Each of a rover's two suspension arms is a hollowed aluminium bar, 25.4 mm wide, that must sit without play on a 9.525 mm steel half shaft; what is wanted is the bush between them, two a year. Measured from the arm's mid-plane, the shaft comes from the body's side and ends 9.7 mm beyond that plane, the space toward the body is free for 30 mm, and the arm's solid core round the shaft is only 17.6 mm long fore and aft. An M5 screw on the mid-plane passes up through the arm and is threaded through the shaft, which it pulls against this part; the joint carries 5 N m of torque and 11.6 N m of bending, outdoors.

Bending wants a long grip on the shaft, and the arm offers only 25.4 mm. The hub therefore runs on for 12 mm toward the body as a 20 mm collar, which lets the bore reach along about 34 mm of the shaft. The collar's shoulder also stops the hub against the arm's flank when it is pressed in.

Inside the arm it is 14 mm across. That leaves 1.8 mm of the arm's core on each side and 2.2 mm of wall round the bore. The seat is 0.03 mm oversize for the press fit, which closes the bore by about 0.02 mm. It is therefore turned to 9.57 mm and ends near 9.55, a close slide on the shaft. In the collar, which nothing squeezes, it stays at 9.57, so the seated shaft clears the collar by about 0.01 mm until bending brings them together. The 22 mm of contact inside the arm could carry the 11.6 N m alone: 6 x 11 600 / (9.525 x 22.4²) is a peak of about 15 MPa, which 6061 bears easily.

The cross hole is 6 mm, larger than the M5 screw, so the screw never bears on it. Its pull seats the shaft on the bore and takes up the clearance. The hub is turned from 6061, with seat and bore in one chucking so that they run true.

CAD program (build123d, mm):

```python
"""Rocker hub: z runs along the shaft, from the arm's mid-plane away from the body; the screw passes along y."""

from build123d import *

LINK = 25.4  # width of the arm
HUB_D, HUB_PRESS, HUB_BORE, HUB_COLLAR_D, HUB_COLLAR_L = 14, 0.03, 9.57, 20, 12  # inside the arm the bore closes by 0.02 when the hub is pressed in
HUB_CROSS_HOLE = 6
DOWN = (Align.CENTER, Align.CENTER, Align.MAX)


def rounded(points, radii):
    """A polygon, with the corners that radii names rounded."""
    with BuildSketch(mode=Mode.PRIVATE) as shape:
        Polygon(*points, align=None)
        for corner, radius in radii.items():
            fillet(shape.vertices().sort_by_distance(points[corner])[0], radius)
    face = shape.sketch.face()
    return face if face.normal_at().Z > 0 else -face


def turned(profile):
    """Adds the solid that a profile of (radius, z) gives about the z axis."""
    revolve(Plane.XZ * rounded(profile, {}), Axis.Z)


def holes(plane, places, d, depth=None):
    """Round holes that run in against the plane's normal; without a depth they go right through."""
    with Locations(plane), Locations(*places):
        Cylinder(d / 2, depth or 1000, align=DOWN if depth else Align.CENTER, mode=Mode.SUBTRACT)


HUB_OUTSIDE = [(HUB_D / 2 - 0.5, LINK / 2), ((HUB_D + HUB_PRESS) / 2, LINK / 2 - 0.5), ((HUB_D + HUB_PRESS) / 2, -LINK / 2), (HUB_COLLAR_D / 2, -LINK / 2),
               (HUB_COLLAR_D / 2, -LINK / 2 - HUB_COLLAR_L)]

with BuildPart() as hub:
    turned([(0, LINK / 2), *HUB_OUTSIDE, (0, HUB_OUTSIDE[-1][1])])
    holes(Plane.XY, [(0, 0)], HUB_BORE)
    holes(Plane.XZ, [(0, 0)], HUB_CROSS_HOLE)

result = hub.part
```
